A motor's cable connector turns by hand on a fixed base and must then stay where it is put. This part supplies the holding friction.
- It lies round a turned post of 17.32 mm diameter, in a recess with a wall of 19.6 mm. The recess's floor is flat from 17.8 mm outward.
- The recess is 0.6 mm deep, and the turning part's flat underside lies 0.9 mm above its floor. A wire ring elsewhere takes the upward force.
- Friction of at least 0.5 N m, yet still turned by hand, over 330 degrees.
- The base sits on a motor case that may reach 115 °C, with oil about.
- One per motor, 20,000 a year.

Friction has to come from a steady squeeze, so the part is a plain rubber ring, thicker than its gap. It is 1.15 mm thick in 0.9 mm, a squeeze of 22%.

At a mean radius of 9.15 mm, 0.5 N m needs 55 N of friction round the ring. I estimate that this squeeze gives about 0.6 N m dry, which has to be tested, also after heat. Oil can creep in through the open 0.3 mm between base and turning part and lower the friction, so the test must be repeated with an oiled ring.

Rubber keeps its volume, so the ring needs room to spread. Free, it measures 17.5 mm inside and 19.1 outside. It then fills about 89% of the space between post, wall and the two flat faces, and can't jam solid.

FKM stands the oil and 115 °C. The section is rectangular, which gives flat faces to rub on, and it is pressed in a simple mould parted at one face.

The model, in OpenSCAD:

```openscad
// Friction ring.

$fn = 96;

eps = 0.01;

friction_ring = [19.1, 17.5, 1.15];  // free sizes: outside, inside, thickness; squeezed 22% between base and turning part, it should hold about 0.6 N m dry

module make_ring(outer, inner, length) {
    difference() {
        cylinder(d = outer, h = length);
        translate([0, 0, -eps])
            cylinder(d = inner, h = length + 2 * eps);
    }
}

make_ring(friction_ring[0], friction_ring[1], friction_ring[2]);
```
